Two jets of cutting water are fed through a small manifold on the front of a router's spindle box. Two M5 press-in nuts in the sheet, 28 mm apart on a level line, hold it. The water lines stand upright, 35 mm to each side of the middle. Each has a G1/4 tube fitting on top and a G1/4 cock below, both with 9 mm of thread; the cock's hexagon measures 19 mm across flats and has to clear the box. The cock's lever points to the front and reaches 20 mm from the axis. Pressure is 1 bar, and the water carries some grit. For a year's machines, 120 pieces.

Each line goes straight through, so the part needs no cross drillings and no plugs. I saw it from 6061 flat bar, 100 x 25 x 30 mm, and tap two upright holes G1/4 right through at ±35 mm.

The 30 mm height takes 9 mm of thread from each end and leaves 12 mm between fitting and cock. The depth follows from the cock: its hexagon is 22 mm over the corners, so it needs 11 mm from its axis to the box. The bar's middle lies at 12.5 mm, which leaves 1.5 mm behind the hexagon. The lever needs 20 mm to swing round, so the cocks are screwed in before the block goes on the box. The wall beside the thread is then about 6 mm, plenty for 1 bar.

Two 5.5 mm cross holes at ±14 mm take M5 screws. They lie between the water lines, about 12 mm of metal from each. Keeping the lines separate means that one jet can be shut off or cleaned alone.

The model, in FreeCAD:

```python
"""Nozzle block."""

import FreeCAD as App
import Part
from FreeCAD import Vector

DOWN = Vector(0, 0, -1)
REAR = Vector(0, 1, 0)
BOTH = (1, -1)  # right, then left
CLEAR = {3: 3.4, 4: 4.5, 5: 5.5, 6: 6.6, 8: 9, 10: 11, 12: 13.5}  # ISO 273, medium
PIPE = 13.16
NOZZLE_BLOCK = (100, 25, 30)
NOZZLE_X = 35
NOZZLE_BOLT = 14


def boss(spots, way, d, length):
    """Round bosses that start at the spots and run that way."""
    return [Part.makeCylinder(d / 2, length, spot, way) for spot in spots]


def drill(shape, spots, way, d, depth):
    return shape.cut(boss(spots, way, d, depth))


wide, deep, high = NOZZLE_BLOCK
part = Part.makeBox(wide, deep, high, Vector(-wide / 2, -deep / 2, -high / 2))
part = drill(part, [Vector(side * NOZZLE_X, 0, high / 2) for side in BOTH], DOWN, PIPE, high)
part = drill(part, [Vector(side * NOZZLE_BOLT, -deep / 2, 0) for side in BOTH], REAR, CLEAR[5], deep)

result = part.removeSplitter()
Part.show(result)
```
